At 1,200,000 a year, eight to a toy, this pin joins two overlapping leg links of a hand-posed toy horse at knee, hock or fetlock. Inward from the cap's seat, which lies in an 11.5 mm recess, the outer link is 5.2 mm thick, a brake ring takes 0.2 mm, and the inner link has a step at 8.8 mm with a recess behind it, 5.97 mm across and at least 2.6 mm deep, and four notches 1 mm wide and 0.8 mm deep in the step; the hole narrows from 4.75 to 4.6 mm, with crush ribs on a 4.35 mm circle in the outer link. The links are ABS, save the hoof at a fetlock, which is PVC. The outer link turns on the pin, friction must hold 0.09 N m for years of play, and a child's pull can load the pin with 664 N along its axis.

With so little room behind the step, a screw or clip is out, so the end is staked into a domed head. It is 6.8 mm across and 2.5 mm high with its crown, and stays 0.1 mm inside the recess. Four lugs key it to the inner link, so only the outer link rubs.

Friction comes from the 11.2 mm cap. It is dished, touches on a rim 1 mm wide and is held sprung by 0.05 mm during staking, so it goes on pressing the links together as the plastic settles.

The stem is solid. It tapers from 4.6 to 4.45 mm, and 664 N gives 43 MPa at the thin end, which acetal carries. The step under the head is the weaker partner, and sets the head's width. A 5.9 mm head, the most that a 5.97 mm recess takes, would have about 10.7 mm² of contact: 664 N would press the step with 62 MPa, while ABS and rigid PVC yield at about 45 MPa, so the head could sink in and leave the joint slack. At 6.8 mm it has 19.7 mm² and 34 MPa. The designer of the inner links is therefore asked to open the recess from 5.97 to 6.9 mm, for which their 13.5 mm eyes have room, and to lengthen the notches with it, from 5.3 to 6.2 mm across each opposite pair. Acetal also runs quietly against other plastics. The pin is injection moulded along its axis, with the gate in a pocket of the rim and a raised cross on the cap as ornament.

The model, in build123d:

```python
"""Small pin. As staked: its domed head fills the recess on the leg's inner side.

z = 0 is the cap's seat, and the stem points down. The cap is drawn unsprung, with its rim 0.05 mm below the seat.
"""

import math
from build123d import *

DRAFT = 1
LEAD = 0.3  # by which the lugs end short of the head's edge; also the width of the slope inside the cap's rim
ROOT_R = 0.3  # at the root of the stem
SMALL_STEM = (4.6, 6.8, 1.7)  # (stem under the cap, staked head, its height); the head is wide enough not to sink into the step, and needs a 6.9 recess
PRELOAD, CAP_DISH, CAP_RIM = 0.05, 0.1, 1  # how far a cap's rim is sprung, the room under the cap, the rim's width
GATE_POCKET_W, GATE_POCKET_DEEP = 2, 0.4  # in a cap's rim, so that the gate's vestige clears the link that turns round it
LUG_W, LUG_H = 1, 0.8
EYE_TOP = 11.4
HEAD_LEDGE = 2.6
SMALL_CAP_D, SMALL_CAP_T, SMALL_HEAD_CROWN = 11.2, 1.3, 0.8
CROSS_D, CROSS_W, CROSS_H, CROSS_FIELD_H, CROSS_SPOT_D = 9.2, 2.5, 1.3, 0.25, 3


def discs(d, *places):
    with BuildSketch() as sketch:
        with Locations(*(places or [(0, 0)])):
            Circle(d / 2)
    return sketch.sketch


def slab(width, height, at=(0, 0), turn=0, radius=0):
    with BuildSketch() as sketch:
        with Locations(at):
            RectangleRounded(width, height, radius, rotation=turn) if radius else Rectangle(width, height, rotation=turn)
    return sketch.sketch


def rise(sketch, start, end, taper=DRAFT, mode=Mode.ADD):
    """Extrudes a sketch from one height to another, narrowing on the way."""
    facing = [face if face.normal_at().Z * (end - start) > 0 else -face for face in sketch.faces()]
    extrude([Pos(0, 0, start) * face for face in facing], amount=abs(end - start), taper=taper, mode=mode)


def turned(profile, at=(0, 0), mode=Mode.ADD):
    """Revolves a profile of (radius, z) about a place."""
    with BuildPart(mode=Mode.PRIVATE) as part:
        with BuildSketch(Plane.XZ):
            Polygon((0, profile[0][1]), *profile, (0, profile[-1][1]), align=None)
        revolve(axis=Axis.Z)
    add(Pos(at) * part.part, mode=mode)


def stem_r(stem, depth):
    """A pin's radius that far under its cap."""
    return stem[0] / 2 - depth * math.tan(math.radians(DRAFT / 2))


def lugs(at, stem, face, turn=0):
    """The four lugs of a staked head, which fill the notches in the inner link's step."""
    with BuildSketch(mode=Mode.PRIVATE) as cross:
        with Locations(at):
            for way in (turn, turn + 90):
                Rectangle(stem[1] - 2 * LEAD, LUG_W, rotation=way)
    rise(cross.sketch, face, face + LUG_H, 0)


SMALL_REACH = EYE_TOP - HEAD_LEDGE


def cap_and_stem(cap_d, top, stem, length):
    """A cap that bears on its rim alone, with that profile on top and a pocket for the gate, and a stem with a radius at its root."""
    r = cap_d / 2
    with BuildPart() as pin:
        turned([(stem_r(stem, length), -length), (stem_r(stem, -CAP_DISH), CAP_DISH), (r - CAP_RIM - LEAD, CAP_DISH), (r - CAP_RIM, -PRELOAD), (r, -PRELOAD), *top])
        fillet(pin.edges().filter_by(GeomType.CIRCLE).filter_by_position(Axis.Z, 0, 2 * CAP_DISH).sort_by(SortBy.RADIUS)[0], ROOT_R)
        rise(slab(GATE_POCKET_W, 2 * GATE_POCKET_DEEP, (0, r)), top[-1][1], -PRELOAD, mode=Mode.SUBTRACT)
    return pin.part


def plain_small_pin(length):
    """A small pin without its head. An arched cross with a round middle stands on a low field on its cap."""
    r, cross, field = SMALL_CAP_D / 2, CROSS_D / 2, SMALL_CAP_T + CROSS_FIELD_H
    top = [(r - 0.05, SMALL_CAP_T - 0.25), (r - 0.3, SMALL_CAP_T), (cross + 0.25, SMALL_CAP_T), (cross + 0.1, field)]
    with BuildPart() as pin:
        with BuildSketch(Plane.XZ):
            with BuildLine():
                Polyline((0, SMALL_CAP_T + CROSS_H), (0, SMALL_CAP_T), (cross, SMALL_CAP_T), (cross, field + 0.2))
                TangentArc((0, SMALL_CAP_T + CROSS_H), (cross, field + 0.2), tangent=(1, 0))
            make_face()
        revolve(axis=Axis.Z)
        with BuildSketch():
            for turn in (0, 90):
                Rectangle(SMALL_CAP_D, CROSS_W, rotation=turn)
        extrude(amount=2 * (SMALL_CAP_T + CROSS_H), mode=Mode.INTERSECT)
        rise(discs(CROSS_SPOT_D), SMALL_CAP_T, SMALL_CAP_T + CROSS_H + 0.1, 3)
        add(cap_and_stem(SMALL_CAP_D, top, SMALL_STEM, length))
    return pin.part


_, head, high = SMALL_STEM
edge, tip = -SMALL_REACH - high, -SMALL_REACH - high - SMALL_HEAD_CROWN
with BuildPart() as pin:
    with BuildSketch(Plane.XZ):
        with BuildLine():
            Polyline((0, tip), (0, -SMALL_REACH), (head / 2, -SMALL_REACH), (head / 2, edge))
            TangentArc((0, tip), (head / 2, edge), tangent=(1, 0))
        make_face()
    revolve(axis=Axis.Z)
    lugs((0, 0), SMALL_STEM, -SMALL_REACH)
    add(plain_small_pin(SMALL_REACH))

result = pin.part
```
